The outer part of a fan guard needs stiffening so that a person falling against it can't push it towards the blades, which run about 120 mm behind. The guard is a slotted 3 mm steel disc, 1,630 mm across, resting on a ring flange of 1,560 mm inside diameter; the stiffener crosses its outer face on a straight line 530 mm from the centre and must not pass the rim. Allow for a push of 1 kN at mid-span, outdoors under a roof, with two stiffeners in each generator and 200 a year.

At 530 mm from the centre the ring's opening is 1,144 wide and the disc 1,238. A length of 1,200 therefore rests about 28 mm over the ring flange at each end and stays inside the rim.

Standing on edge, a 38.1 × 6.35 flat bar has a section modulus of 1,536 mm³. The 1 kN push gives 1,000 × 1,144 / 4 / 1,536 = 186 MPa, below the 235 MPa yield of mild steel, and about 5 mm of deflection against 120 mm of room. The same bar laid flat would have a sixth of that modulus and would yield.

On edge it also covers only 6.35 mm of the slots. It is stock bar sawn to length, without holes, welded to the guard and coated with it.

The part in CadQuery (millimetres):

```python
"""Short guard rib."""

import cadquery as cq

PLATE = 6.35
GUARD_RIB_W, GUARD_RIBS = 38.1, {"long": (285, 1490), "short": (530, 1200)}  # from the middle, and long

length = GUARD_RIBS["short"][1]

result = cq.Workplane("XY").box(GUARD_RIB_W, length, PLATE, centered=(False, True, True))
```
